- Holds one folded arm of a spraying drone against swinging while the aircraft travels by road. The arm is pushed in and pulled out by hand.
- Datum: a point on the flat, upright outer face of a frame beam; x points away from the face, y toward the arm, z along it.
- The beam has two M4 threaded holes at y = 0, z = ±18 mm.
- The folded arm is a smooth 50 mm tube, parallel to z within 1.7°, with its axis at x = 93 to 93.6, y = 65 mm. It arrives and leaves along x.
- The arm weighs about 7 kg. Its hinge carries that weight; the clip takes the sideways jolts. The clip grips the arm about 190 mm from the hinge; the arm's centre of mass lies about 620 mm from it.
- Outdoors: sun, dust, pesticide mist.
- 200,000 a year.

The clip has to spring at its mouth yet stand stiffly 93 mm out from the beam. Moulded PA6-GF30 does both in one piece.

The claw is 28 mm wide and 3.5 mm thick, bored 0.6 mm larger than the tube. Draft widens the bore to 51.1 mm at its ends, so an arm that lies 1.7° askew still fits. Its jaws reach 6.6 mm past the tube's middle. That leaves a mouth of 48.8 mm, so each jaw springs about 0.6 mm as the 50 mm tube passes. The holding force needs a trial: each g of sideways jolt pulls at the clip with 7 × 9.81 × 620 / 190, about 225 N. Until the trial shows that the jaws hold, strap the folded arms for the road.

A 3 mm web in the middle plane joins claw and foot, with ribs 2.6 mm thick on both sides along its edges and diagonals. Everything tapers away from that plane, so a plain two-part mould releases it. The web's corners have 1.2 mm radii, and the outer ribs blend into the foot. The foot is 3.5 mm thick, with two 4.5 mm holes drilled for M4 screws.

The model, in FreeCAD:

```python
"""Stow clip."""

import math
import FreeCAD as App
import Part
from FreeCAD import Vector

BOTH = (1, -1)
DRAFT = 1
ROOT_R = 1.2
CLEAR = {3: 3.4, 4: 4.5, 5: 5.5, 6: 6.6}  # ISO 273 medium
CLIP_OUT, CLIP_UP, CLIP_WIDE, CLIP_SCREWS = 93, 65, 28, (-18, 18)
TUBE_D = 50
ORIGIN, UP = Vector(0, 0, 0), Vector(0, 0, 1)


def slope(degrees):
    return math.tan(math.radians(degrees))


def corner_arc(before, at, after, radius):
    """Start, middle and end of the arc that rounds a corner."""
    a, b = (before - at).normalize(), (after - at).normalize()
    half = a.getAngle(b) / 2
    return (at + a * (radius / math.tan(half)),
            at + (a + b).normalize() * (radius / math.sin(half) - radius),
            at + b * (radius / math.tan(half)))


def rounded_path(points, radii):
    """Straights through the points, with an arc at each that has a radius."""
    count = len(points)
    spots = [corner_arc(points[k - 1], p, points[(k + 1) % count], r) if r else (p,)
             for k, (p, r) in enumerate(zip(points, radii))]
    edges = []
    for k, spot in enumerate(spots):
        if len(spot) == 3:
            edges.append(Part.Arc(*spot).toShape())
        edges.append(Part.LineSegment(spot[-1], spots[(k + 1) % count][0]).toShape())
    return Part.Wire(edges)


def outline(corners, z=0, inset=0):
    """A closed wire at z from its corners, (x, y) or (x, y, radius), moved inward by the inset."""
    if sum(a[0] * b[1] - b[0] * a[1] for a, b in zip(corners, corners[1:] + corners[:1])) < 0:
        corners = corners[::-1]
    sharp = [Vector(c[0], c[1], z) for c in corners]
    points, radii = [], []
    for k, c in enumerate(corners):
        come = (sharp[k] - sharp[k - 1]).normalize()
        go = (sharp[(k + 1) % len(sharp)] - sharp[k]).normalize()
        points.append(sharp[k] + UP.cross(come + go) * (inset / (1 + come.dot(go))))
        radius = c[2] if len(c) > 2 else 0
        radii.append(radius - math.copysign(inset, come.cross(go).z) if radius else 0)
    return rounded_path(points, radii)


def oblong(w, h, r=0, at=(0, 0)):
    return [(at[0] + sx * w / 2, at[1] + sy * h / 2, r) for sx, sy in ((1, 1), (-1, 1), (-1, -1), (1, -1))]


def prism(corners, z1, draft):
    """The outline extruded from z = 0 to z1, narrowing by the draft."""
    height = abs(z1)
    solid = Part.makeLoft([outline(corners), outline(corners, height, height * slope(draft))], True, True)
    return solid if z1 > 0 else solid.mirror(ORIGIN, UP)


def inside_corners(part):
    """The sharp concave edges of a piece."""
    found = []
    for edge in part.Edges:
        middle = edge.discretize(3)[1]
        normals = [face.normalAt(*face.Surface.parameter(middle)) for face in part.ancestorsOfType(edge, Part.Face)]
        if math.degrees(normals[0].getAngle(normals[-1])) > 10:
            probe = middle + (normals[0] - normals[-1]).normalize() * 0.05
            if part.isInside(probe, 1e-6, False):
                found.append(edge)
    return found


CLIP_WEB, CLIP_WALL, CLIP_LIP = 3, 3.5, 6.6


def make_jaw(r):
    """The upper half of the open ring."""
    height = CLIP_WIDE / 2
    narrowing = height * slope(DRAFT)
    center = Vector(CLIP_OUT, CLIP_UP, 0)
    ring = Part.makeCone(r + CLIP_WALL, r + CLIP_WALL - narrowing, height, center)
    ring = ring.cut(Part.makeCone(r, r + narrowing, height, center))
    lip, y = CLIP_OUT + CLIP_LIP, CLIP_UP - 40
    mouth = Part.makePolygon([
        Vector(lip + slope(DRAFT), y, -1),
        Vector(lip + 40, y, -1),
        Vector(lip + 40, y, height + 1),
        Vector(lip - (height + 1) * slope(DRAFT), y, height + 1),
        Vector(lip + slope(DRAFT), y, -1),
    ])
    return ring.cut(Part.Face(mouth).extrude(Vector(0, 80, 0)))


def make_stow_clip():
    """A ribbed claw that a folded arm snaps into."""
    r = TUBE_D / 2 + 0.3
    jaw = make_jaw(r)
    rim = [(2, -8), (40, -6), (CLIP_OUT - 8, CLIP_UP - r - 0.8)], [(2, 8), (34, 12), (50, CLIP_UP + 14), (CLIP_OUT - 10, CLIP_UP + r)]
    struts = [pair for line in rim for pair in zip(line, line[1:])]
    struts += [(rim[0][1], rim[1][1]), (rim[1][1], (CLIP_OUT - r, CLIP_UP - 10)), (rim[1][2], (CLIP_OUT - r - 1.5, CLIP_UP + 5))]

    clip = Part.Face(outline(rim[0] + rim[1][::-1], -CLIP_WEB / 2)).extrude(Vector(0, 0, CLIP_WEB))
    clip = clip.cut(Part.makeCylinder(r + CLIP_WALL / 2, 4, Vector(CLIP_OUT, CLIP_UP, -2)))
    for s in BOTH:
        pieces = [jaw if s > 0 else jaw.mirror(ORIGIN, UP)]
        pieces.append(prism(oblong(CLIP_WALL, 36, at=(CLIP_WALL / 2, 0)), s * (CLIP_SCREWS[1] + 6), DRAFT / 2))
        for a, b in struts:
            run = Vector(*b) - Vector(*a)
            strut = prism(oblong(run.Length + 1.5, 2.6, 1.2, (run.Length / 2, 0)), s * (CLIP_WIDE / 2 - 2), DRAFT)
            strut = strut.rotated(ORIGIN, UP, math.degrees(math.atan2(run.y, run.x)))
            pieces.append(strut.translated(Vector(*a)))
        for piece in pieces:
            clip = clip.fuse(piece).removeSplitter()

    clip = clip.Solids[0]
    roots = [edge for edge in inside_corners(clip)
             if any(abs(abs(v.Z) - CLIP_WEB / 2) < 0.01 for v in edge.Vertexes)]
    clip = clip.makeFillet(ROOT_R, roots)

    for s in BOTH:
        for k, (a, b, *_) in zip((-1, 1), rim):  # the outer struts blend into the foot
            heel, toe = (a[1] + k * 1.3 + (x - a[0]) * (b[1] - a[1]) / (b[0] - a[0]) for x in (CLIP_WALL, 12))
            blend = [(1, heel - k), (12, toe - 1.5 * k), (12, toe - 0.3 * k),
                     (CLIP_WALL + 0.3, heel + 0.3 * k, 2), (CLIP_WALL - 0.3, heel + 6 * k), (1, heel + 6 * k)]
            clip = clip.fuse(prism(blend, s * (CLIP_WIDE / 2 - 2), DRAFT)).removeSplitter()

    for z in CLIP_SCREWS:
        clip = clip.cut(Part.makeCylinder(CLEAR[4] / 2, CLIP_WALL + 2, Vector(-1, 0, z), Vector(1, 0, 0)))
    return clip


result = make_stow_clip()
Part.show(result)
```
